A slot in the side of a robot's shell would let a finger reach the turning tyre. Close that way with a plate set in the outer edge of the wheel's arched guard.

From the arch's centre: the guard is a half circle of 84 mm inside radius, in 1.5 mm steel, with straight legs below. The slot lies between 32 and 60 mm up. The tyre's outer face is 6 mm inside the guard's edge. The wheel's 34 mm boss sticks out through the plane of that edge; its centre is 9 mm below the arch's, and rises 9.6 mm with the suspension. The guard lifts off upward with this plate in place, before the wheel comes out.

400 a year, indoors.

The plate has to reach below the slot and stay above the wheel's boss. At full rise the boss's top is 9.6 - 9 + 17 = 17.6 mm above the arch's centre, and the slot starts at 32. I put the lower edge at 24: 8 mm below the slot and 6 mm clear of the boss. The open part beneath also lets the guard lift off over the boss.

So the shape is a segment of a circle, 83.9 mm in radius, which leaves 0.1 mm to the arch for the weld. Its two lower corners are rounded to 2 mm.

It is laser cut from 1.5 mm DC01, the same thickness as the guard, so the two weld evenly and are powder coated as one. Set flush in the guard's edge, it keeps 4.5 mm from the tyre.

CAD program (CadQuery, mm):

```python
"""Guard cheek. Shuts the guard's outer side, where the lidar slot would let a finger at the tyre."""

import cadquery as cq

SHEET = 1.5
WELD_GAP = 0.1
GUARD_R = 84
CHEEK_UP = 24  # the lower edge of the guard's cheek, above the middle of its arch

above = (
    cq.Workplane("XY", origin=(0, CHEEK_UP, 0))
    .box(2 * GUARD_R, GUARD_R, SHEET, centered=(True, False, False))
)

result = (
    cq.Workplane("XY")
    .circle(GUARD_R - WELD_GAP)
    .extrude(SHEET)
    .intersect(above)
    .edges("|Z")
    .fillet(2)
)
```
